A small robot arm turns on a 50 x 65 x 7 bearing, and this piece joins the arm's bracket to the inner ring, whose top face (50 to 55 mm across) is the datum. Below lies a hub, its top 0.4 mm under the datum and its 53.6 mm flange under the ring, with M3 threads at (±11, ±14), a 23.7 mm spigot and a 12 mm wide key that reaches 14.5 behind the axis; both rise through this piece into the bracket, whose flat 45 x 38 floor sits 6.5 up. The fixed clamp on the outer ring, 74 across and 61.4 inside, stands 3.6 high with its screw heads and should be kept covered; the arm tips the joint with up to 0.92 N m, indoors, and 200 are needed a year.

The piece has to press on the inner ring only, and pass over the fixed clamp without touching it. That gives a stepped disc: a boss 53.6 mm across, which stays on the inner ring, and above it a rim 74 mm across and 2.2 thick. The rim's underside is 4.3 mm up, so it clears the screw heads by 0.7 and roofs them.

Because the hub ends 0.4 mm below the ring's face, the four screws squeeze the ring between hub and boss before anything else touches.

The opening is 24 mm with a 12.3 mm slot, a sliding fit on spigot and key. These locate the piece, so the screw holes can be a coarse 3.6 mm and always meet their threads. At 200 a year it is printed in PETG, top face on the bed and boss upward, which needs no support and gives the bracket a flat seat.

The model, in OpenSCAD:

```openscad
// Turret. z = 0 bears on the bearing's inner ring; the rim roofs the clamp ring.

$fn = 192;
eps = 0.01;

M3_COARSE = 3.6;
LEAD_IN = 0.5;
SLIP = 0.3;
SLEW = [50, 65, 7];
SLEW_LIP = 1.8;
TURRET_D = 74;
TURRET_T = 6.5;
TURRET_RIM = 2.2;
BRACKET_SCREWS = [22, 28];
SPIGOT_D = 24;
TIE_POST = [12, 3];
TURRET_TIE = [14.5, 90];

top = TURRET_T;
boss = SLEW[0] / 2 + SLEW_LIP;

function spigot_r(play) = (SPIGOT_D - SLIP + play) / 2;
function key_size(play) = [TIE_POST[0] + play, TURRET_TIE[0] + play / 2];

module grid(width, length) {
    for (sy = [-1, 1], sx = [-1, 1])
        translate([sx * width / 2, sy * length / 2]) children();
}

module key_outline(size) {
    translate([-size[0] / 2, 0]) square(size);
}

// The turret hub's pilot, and the key behind it
module spigot_outline(play = 0) {
    circle(spigot_r(play));
    key_outline(key_size(play));
}

// Lead-in around the spigot's mouth, widest at the bottom
module spigot_lead_in(play = 0) {
    h = LEAD_IN + eps;
    wide = key_size(play + 2 * h);
    narrow = key_size(play);
    translate([0, 0, -eps]) {
        cylinder(h = h, r1 = spigot_r(play) + h, r2 = spigot_r(play));
        linear_extrude(h, scale = [narrow[0] / wide[0], narrow[1] / wide[1]])
            key_outline(wide);
    }
}

difference() {
    rotate_extrude()
        polygon([
            [0, 0], [boss, 0], [boss, top - TURRET_RIM],
            [TURRET_D / 2, top - TURRET_RIM], [TURRET_D / 2, top - LEAD_IN],
            [TURRET_D / 2 - LEAD_IN, top], [0, top]
        ]);
    translate([0, 0, -eps])
        linear_extrude(top + 2 * eps) spigot_outline(SLIP);
    spigot_lead_in(SLIP);
    grid(BRACKET_SCREWS[0], BRACKET_SCREWS[1])
        translate([0, 0, -eps])
            cylinder(h = top + 2 * eps, d = M3_COARSE);  // ISO 273 coarse: the spigot locates the turret
}
```
